Ten magnets of a servo motor's rotor need a carrier that closes their magnetic circuit and passes 0.6 N m to the shaft at up to 4,000 rpm. The magnets have flat backs 6 mm wide and 25 mm long, are 2.2 mm thick in the middle, and their crowns must lie on a radius of 12 mm. The shaft's seat is 10.015 mm across and begins at a collar, which is the datum; the fixed bearing bosses lie 0.8 mm ahead of it and 25.5 mm behind it, and 12,000 carriers are needed a year.

With 12 mm to the crowns and 2.2 mm of magnet, the flats must lie 9.8 mm from the axis. Ten of them make a regular prism. Its corners are rounded by 0.5 mm, which leaves flats of 6.04 mm for the 6 mm magnets.

One section over 25 mm is what a powder press makes well, so the core is pressed and sintered from iron powder, which also carries the flux. Between bore and flat there is 4.8 mm of iron; half a magnet's width, whose flux turns each way, is only 3 mm.

The bore is reamed to 10 mm and shrunk on with 0.015 mm of grip. At 250 °C it opens by about 0.028 mm and slides on. Even 10 MPa over 760 mm² of seat, at a friction of 0.1, holds 3.8 N m, so no key is needed. Chamfers of 0.4 mm lead the shaft in.

The model, in CadQuery:

```python
"""Rotor core."""

from math import cos, radians, sin
import cadquery as cq

CORE_BORE = 10
POLES, CORE_FLAT, ROTOR_L, CORE_LEAD_IN = 10, 9.8, 25, 0.4


def polar(r, angle):
    return r * cos(radians(angle)), r * sin(radians(angle))


core = (
    cq.Workplane("XY")
    .polyline([polar(CORE_FLAT / cos(radians(180 / POLES)), (k + 0.5) * 360 / POLES) for k in range(POLES)])
    .close()
    .extrude(ROTOR_L)
    .edges("|Z")
    .fillet(0.5)
    .faces(">Z")
    .workplane(origin=(0, 0, ROTOR_L))
    .hole(CORE_BORE)
    .edges(cq.selectors.RadiusNthSelector(-1))
    .chamfer(CORE_LEAD_IN)
)

result = core
```
